- Hangs a drone's stabilised camera from a cross tube of the landing gear. Millimetres from the camera's centre: x across, y aft, z up.
- Tube: 14 outside, along x, axis at y 0, z 104. It has 3 mm cross holes along y at x ±16. The part is slid on from the tube's end.
- Below: four rubber damping balls at x ±17, y ±18. Their tops bear at z 85, and their necks snap into 5.5 mm holes in a 3 mm wall. They stand on the gimbal's plate, 49 x 51 mm, which with its skirt reaches from z 75 down to z 61.
- Camera leads pass in front of the tube, turn in beneath it at z 95 and go down the vertical axis, two of 1.6 mm side by side.
- The hull's underside is at z 148.
- It carries 0.2 kg, 6 N in a hard landing. It must not turn on the tube, or rattle at the rotors' 65 Hz.
- Outdoors; 60 a year.

Rattle and rotation are separate problems, so they get separate answers. Two rings, 20 mm across and 6 mm thick, go round the tube at x ±16. Each is slit on the front side and drawn shut by a self-tapping screw 11 mm below the tube's axis, which takes out the play. A 3 mm spring pin through each ring and the tube then stops it turning, whatever friction does.

The slit runs down from the bore and out forward above the plate, so the ring's front half is free to move.

The rings stand on a plate of 50 x 52 x 3 mm, which holds the four balls. A 9 mm hole in its middle passes the leads. Two guard ribs hang from the front edge.

With 6 N to carry, strength is no issue, and sintered PA12 gives rings, slits and plate in one light piece.

The model, in CadQuery:

```python
"""Gimbal hanger."""

import cadquery as cq

TUBE_D = 14
BRACE_Z = 278
SPRING_PIN_D, SPRING_PIN_L = 3, 20  # ISO 8752; one goes through each ring and the tube
HEAD_Z = 174
HANGER, HANGER_Z, HANGER_RING_X, HANGER_RING = (50, 52, 3), 85, 16, (20, 6)
DAMPER_AT = (17, 18)
DAMPER_NECK = 5.5
PILOT_29 = 2.3
UP = (True, True, False)
SIDES = (-1, 1)


def four(x, y):
    return [(i * x, j * y) for i in SIDES for j in SIDES]


HANGER_AXIS = BRACE_Z - HEAD_Z
PINCH_Z = HANGER_AXIS - 11

width, length, t = HANGER
d, thick = HANGER_RING
top = HANGER_Z + t

plate = (
    cq.Workplane("XY", origin=(0, 0, HANGER_Z))
    .rect(width, length)
    .extrude(t)
    .edges("|Z")
    .fillet(5)
)

slit = (
    cq.Workplane("YZ")
    .polyline([(-3, HANGER_AXIS), (-3, top + 1), (-d, top + 1), (-d, top), (-2, top), (-2, HANGER_AXIS)])
    .close()
    .extrude(thick / 2, both=True)
)
foot = (
    cq.Workplane("YZ")
    .center(0, (HANGER_AXIS + top) / 2)
    .rect(d - 2, HANGER_AXIS - top)
    .extrude(thick / 2, both=True)
)
bore = cq.Workplane("YZ").center(0, HANGER_AXIS).circle(TUBE_D / 2).extrude(thick / 2, both=True)
ring = (
    cq.Workplane("YZ")
    .center(0, HANGER_AXIS)
    .circle(d / 2)
    .extrude(thick / 2, both=True)
    .union(foot)
    .cut(bore)
    .edges("%CIRCLE")
    .edges(cq.selectors.RadiusNthSelector(0))
    .chamfer(0.5)  # lead-in
    .cut(slit)
    .copyWorkplane(cq.Workplane("XZ", origin=(0, -d / 2, PINCH_Z)))
    .cboreHole(PILOT_29, 3.1, d / 2 - 2.5, depth=d)
    .copyWorkplane(cq.Workplane("XZ", origin=(0, -SPRING_PIN_L / 2, HANGER_AXIS)))
    .hole(SPRING_PIN_D, SPRING_PIN_L)
)

hanger = plate
for s in SIDES:
    hanger = hanger.union(ring.translate((s * HANGER_RING_X, 0, 0)))

# guard ribs
ribs = (
    cq.Workplane("XY", origin=(0, 0, top - 26))
    .pushPoints([(s * 9, -28.5) for s in SIDES])
    .box(3.5, 3, 26, centered=UP)
)
tab = cq.Workplane("XY", origin=(0, -27, HANGER_Z)).box(24, 4, t, centered=UP)
hanger = hanger.union(tab).union(ribs)

dampers = cq.Workplane("XY", origin=(0, 0, HANGER_Z)).pushPoints(four(*DAMPER_AT)).circle(DAMPER_NECK / 2).extrude(t)
centre = cq.Workplane("XY", origin=(0, 0, HANGER_Z)).circle(9 / 2).extrude(t)
hanger = hanger.cut(dampers).cut(centre)

result = hanger
```
